Needed: a cross member that reaches out of both sides of a robot's narrow sheet-metal frame to hold its covers and the stops of its suspension. There are two in each robot, 50 a year.

Measured from the robot's centreline, on the level of the frame's shelf:

1. The walls' outer faces are at 90 each side. They are 1.2 mm sheet and can be slotted to suit.
2. The shelf has captive M4 threads at 80.
3. A rubber buffer with an M6 stud, 12 long, hangs underneath at 145. At the end of travel one buffer pushes up with 600 N.
4. The body shell's block, 14 mm square at its foot, stands on top at 178. Its 3.5 mm screw comes from below and needs some sideways play.
5. The side skirt's block hangs underneath at 204, on a 3.5 mm screw from above.

All these fixings lie on one line across the robot. Rain and mud reach the ends.

The 600 N acts 55 mm outside the wall, so the bar sees 33 N m there. A stock angle of 25 x 25 x 3 has a section modulus of about 465 mm³, which gives 71 MPa in plain bending. 6063-T6 yields at 170 or more, which leaves room for the twist that an angle adds.

A flat bar would need far more thickness for the same stiffness. The angle's upright leg gives the depth, and its flat leg takes every fixing.

Sawing to 424 mm and drilling eight holes is all the work, followed by anodising. The length leaves 8 mm beyond the last hole's centre.

The holes lie 13 mm from the angle's corner, so a 14 mm block clears the upright leg by 3 mm. They are 4.5 mm at 80 and 178, 6.6 at 145 for the buffer's stud, and 4 at 204. The 4.5 mm hole gives the shell's 3.5 mm screw its play.

The model, in CadQuery:

```python
"""Outrigger. An angle across the shelf: it holds the shell, the skirts and the rockers' buffers."""

import cadquery as cq

TRACK = 480
SCRUB = 8  # the tyre runs outboard of its steering axis, so it rolls while it steers
STEER_X = TRACK / 2 - SCRUB
CLEAR = {2.5: 2.9, 3: 3.4, 4: 4.5, 5: 5.5, 6: 6.6}  # ISO 273
BODY_IN = -62
POST_T = 12
POST_SEAT = 2
POST_IN = BODY_IN - POST_T
TUBE = 30
TUBE_X = STEER_X + POST_IN + POST_SEAT - TUBE / 2
ANGLE = 25
ANGLE_T = 3
OUTRIGGER_HALF = 212
OUTRIGGER_HOLE = 13
OUTRIGGER_SCREW_X = 80
BLOCK_X = 204
SHELL_SCREW_X = 178


def outrigger_holes():
    return [(s * x, d) for s in (-1, 1) for x, d in ((OUTRIGGER_SCREW_X, CLEAR[4]), (TUBE_X, CLEAR[6]), (SHELL_SCREW_X, CLEAR[4]), (BLOCK_X, 4))]


angle = (
    cq.Workplane("YZ")
    .polyline([(0, 0), (ANGLE, 0), (ANGLE, ANGLE_T), (ANGLE_T, ANGLE_T), (ANGLE_T, ANGLE), (0, ANGLE)])
    .close()
    .extrude(OUTRIGGER_HALF, both=True)
)
for x, d in outrigger_holes():
    angle = angle.cut(cq.Workplane("XY").center(x, OUTRIGGER_HOLE).circle(d / 2).extrude(ANGLE_T))

result = angle
```
